Fixed half of a concealed door hinge, two per box, 8,000 a year. It sits in a gutter beside the door opening and is welded and painted with the body.

Measure from the pin's axis, which is vertical. The gutter's floor is 10 mm behind it and its inner wall 16.5 mm to the inside. A lip overhangs from 10 mm inward, its back face 5.8 mm in front of the axis. The pin is 4 mm. Beside its head it has a 4.4 mm knurl, 4 mm long, which must bite into this part's end knuckle so that the pin neither turns nor drops.

The moving leaf is 110 mm long. It has two knuckles, each 28 mm long and 8.3 mm in diameter, on 47 mm pitch, and needs 1.2 mm of end play. Its weight rests on this part.

As the door opens, the edge of its skirt sweeps round the axis at 8.5 mm radius, between the pin and the gutter's floor. Nothing fixed may stand in that path. Forcing the open door against its stop puts 700 N on the hinge.

The skirt's sweep rules out a plain leaf running straight back from the pin to the gutter's floor. So the leaf is a channel: from the knuckles it runs inward under the lip, turns back along the gutter's wall, and returns outward as a foot on the floor. The foot ends 6 mm inward of the axis, where its corner is 10 mm away and clears the 8.5 mm sweep.

Strip 2 mm thick passes under the lip with 1.65 mm to spare. The steel is S355MC, which takes the tight curl, and at 8,000 a year a progressive die forms it.

Two gaps of 29.2 mm take the moving knuckles with their end play. They leave three knuckles, about 52 mm in all. Spread evenly, 700 N bends the front corner with at most 700 × 15.8 / 73 = 150 MPa. The gap floors lie 4.8 mm inward of the axis. Their nearest edge is 1.1 mm clear of the moving knuckles, and their rounded corners 0.2 mm. The 4.3 mm bore leaves room for paint round the pin, yet is 0.1 mm tight on the knurl.

The model, in build123d:

```python
"""Body leaf. A channel that nests in the gutter; the door's skirt swings into it."""

from build123d import *

SHEET = 1.5
RIM_Y = 23  # front face of the body
RIM = 25
HINGE_INSET = 7
HINGE_Y = 13
LEAF_T, LEAF_BEND, KNUCKLE_BORE, CURL = 2, 2, 4.3, 290
CURL_R = (KNUCKLE_BORE + LEAF_T) / 2  # to the middle of the strip
LEAF_L, KNUCKLE_L, KNUCKLE_PITCH, KNUCKLE_PLAY = 110, 28, 47, 1.2
BODY_GAP = KNUCKLE_L + KNUCKLE_PLAY
NOTCH, NOTCH_CORNER = 4.8, 1  # from the pin to the floor of the gaps between knuckles
BODY_TOE = 6

web_x, foot_y = RIM - SHEET - HINGE_INSET - LEAF_T / 2, RIM_Y - HINGE_Y - LEAF_T / 2
with BuildPart() as leaf:
    with BuildSketch():
        with BuildLine():
            CenterArc((0, 0), CURL_R, -90, -CURL)
            FilletPolyline((0, -CURL_R), (web_x, -CURL_R), (web_x, foot_y), (BODY_TOE, foot_y),
                           radius=LEAF_BEND + LEAF_T / 2)
        trace(line_width=LEAF_T)
    extrude(amount=LEAF_L / 2, both=True)
    with BuildSketch(Plane.XZ):
        with Locations((-NOTCH, 0)), GridLocations(0, KNUCKLE_PITCH, 1, 2):
            RectangleRounded(4 * NOTCH, BODY_GAP, NOTCH_CORNER)
    extrude(amount=NOTCH, both=True, mode=Mode.SUBTRACT)

result = leaf.part
```
